A servo motor's encoder room needs a lid that keeps dust out and comes off for service. Take the lid's gasket face as datum, with the motor's axis as origin: the room's mouth is 80 mm across and narrows inward by 1.8° a side, the rim around it reaches 47.2 mm on the connector side and 43.2 mm on the other three, and M3 screws stand at (19, ±39.6) and (-36.6, ±28.2) mm, where -x is the connector side. The encoder, 50 mm across, stands 2.1 mm out past the datum; a soft 1 mm gasket must be squeezed to about 0.8 mm all round with only 0.2 N m on each screw, and 12,000 lids are needed a year.

The hard part is squeezing the gasket evenly: two neighbouring screws are 79 mm apart, and a thin plate bows between them. I keep the plate at 1.5 mm and add a lip round the room's mouth, 7 mm deep and 2.5 mm thick. For equal width it is (7 / 1.5)³, about 100 times, as stiff as the plate. The same lip, 79.3 mm across, centres the cover in the room and holds the gasket during fitting.

A dome 55.5 mm across at its foot rises 6 mm above the plate and leaves 3.9 mm over the middle of the encoder. Its sides slope 30°, so it leaves the die easily.

Lip, dome and 3.4 mm screw holes come from one pressure die casting in A380. Only the joint face and the outside of the lip are turned.

The part in CadQuery (millimetres):

```python
"""Rear cover."""

import math
import cadquery as cq

CORE_DRAFT = 3  # in pockets, degrees
CAST_R = 1.5  # inside corners
LEAD = 0.5  # lead-in chamfer
CORNER_R = 5
COVER_AT = 144.1
PAD = 47.2
PAD_HALF, ROUND_R = 34.3, 43
WING_TOP, WING_NEAR, WING_FAR = 43.2, 19, 23  # a wing is wider on the side where a tie bolt arrives
ROOM_D = 80
COVER_T, COVER_HOLE, COVER_SHORT = 1.5, 3.4, 0.5  # COVER_SHORT: of the pad's face
GASKET_GAP = 0.8
LIP_L, LIP_T, LIP_PLAY = 7, 2.5, 0.7  # stiffens the cover between its screws, and locates it in the shield's room and the gasket on it
COVER_FACE_AT = COVER_AT + GASKET_GAP
DOME_D, DOME_SLOPE, DOME_EDGE_R, DOME_CROWN_R, END_AT = 55.5, 30, 6, 170, 152.4
COVER_SCREWS = [(x, side * y) for x, y in ((19, 39.6), (-36.6, 28.2)) for side in (1, -1)]


def polar(radius, angle):
    return radius * math.cos(math.radians(angle)), radius * math.sin(math.radians(angle))


def outline(corners):
    """A sketch through corners (x, y, radius)."""
    points = [corner[:2] for corner in corners]
    sketch = cq.Sketch().polygon(points + points[:1])
    for x, y, radius in corners:
        sketch = sketch.reset().vertices(cq.selectors.NearestToPointSelector((x, y, 0))).fillet(radius)
    return sketch.reset()


def cover_outline():
    """A round with the pad and three wings."""
    top, near, far, half, radius = WING_TOP, WING_NEAR, WING_FAR, PAD_HALF, ROUND_R
    pad = PAD - COVER_SHORT

    def foot(offset):  # where a wall meets the round
        return math.sqrt(radius**2 - offset**2)

    def crown(start, stop):  # the round between two walls
        a, b = (math.degrees(math.atan2(y, x)) for x, y in (start, stop))
        return [(*start, 1.5), (*polar(radius / math.cos(math.radians(b - a) / 2), (a + b) / 2), radius / 2), (*stop, 1.5)]

    return outline([
        (top, near, 2), *crown((foot(near), near), (far, foot(far))), (far, top, 2), (-near, top, 2), (-near, foot(near), 1.5), (-foot(half), half, 2), (-pad, half, 1),
        (-pad, -half, 1), (-far, -half, CORNER_R), (-far, -top, 2), (far, -top, 2), *crown((far, -foot(far)), (foot(far), -far)), (top, -far, 2)])


def dome(sunk):
    """The cover's dome, so far under its outside: a crown that runs through a round edge into a sloping side, down to z = 0."""
    crown, edge, height = DOME_CROWN_R - sunk, DOME_EDGE_R - sunk, END_AT - COVER_FACE_AT
    slope = math.radians(DOME_SLOPE)
    foot = DOME_D / 2 - sunk / math.cos(slope) + COVER_T * math.tan(slope)
    crown_z = height - DOME_CROWN_R

    # the round edge touches the crown at this angle from the axis, and the side at side_angle
    side_angle = math.pi / 2 - slope
    crown_angle = math.asin((foot * math.cos(slope) - edge - crown_z * math.sin(slope)) / (crown - edge)) - slope
    edge_x = (crown - edge) * math.sin(crown_angle)
    edge_z = crown_z + (crown - edge) * math.cos(crown_angle)

    def on_edge(angle):
        return edge_x + edge * math.sin(angle), edge_z + edge * math.cos(angle)

    def on_crown(angle):
        return crown * math.sin(angle), crown_z + crown * math.cos(angle)

    return (
        cq.Workplane("XZ")
        .lineTo(foot, 0)
        .lineTo(*on_edge(side_angle))
        .threePointArc(on_edge((side_angle + crown_angle) / 2), on_edge(crown_angle))
        .threePointArc(on_crown(crown_angle / 2), (0, crown_z + crown))
        .close()
        .revolve(360, (0, 0, 0), (0, 1, 0))
    )


# z = 0 is its face for the gasket
cover = (
    cq.Workplane("XY")
    .placeSketch(cover_outline())
    .extrude(COVER_T)
    .pushPoints(COVER_SCREWS)
    .circle(COVER_HOLE / 2)
    .cutBlind(COVER_T)
    .union(dome(0))
    .edges(cq.selectors.NearestToPointSelector((0, 0, COVER_T)))
    .fillet(CAST_R)
)

# lip and hollow
lip_radius = (ROOM_D - LIP_PLAY) / 2
lip = cq.Workplane("XY").circle(lip_radius).extrude(-LIP_L).faces("<Z").edges().chamfer(LEAD)
hollow = (
    cq.Workplane("XY", origin=(0, 0, -LIP_L))
    .circle(lip_radius - LIP_T)
    .extrude(LIP_L, taper=CORE_DRAFT)
    .faces(">Z")
    .edges()
    .fillet(CAST_R)
)

result = cover.union(lip).cut(hollow).cut(dome(COVER_T))
```
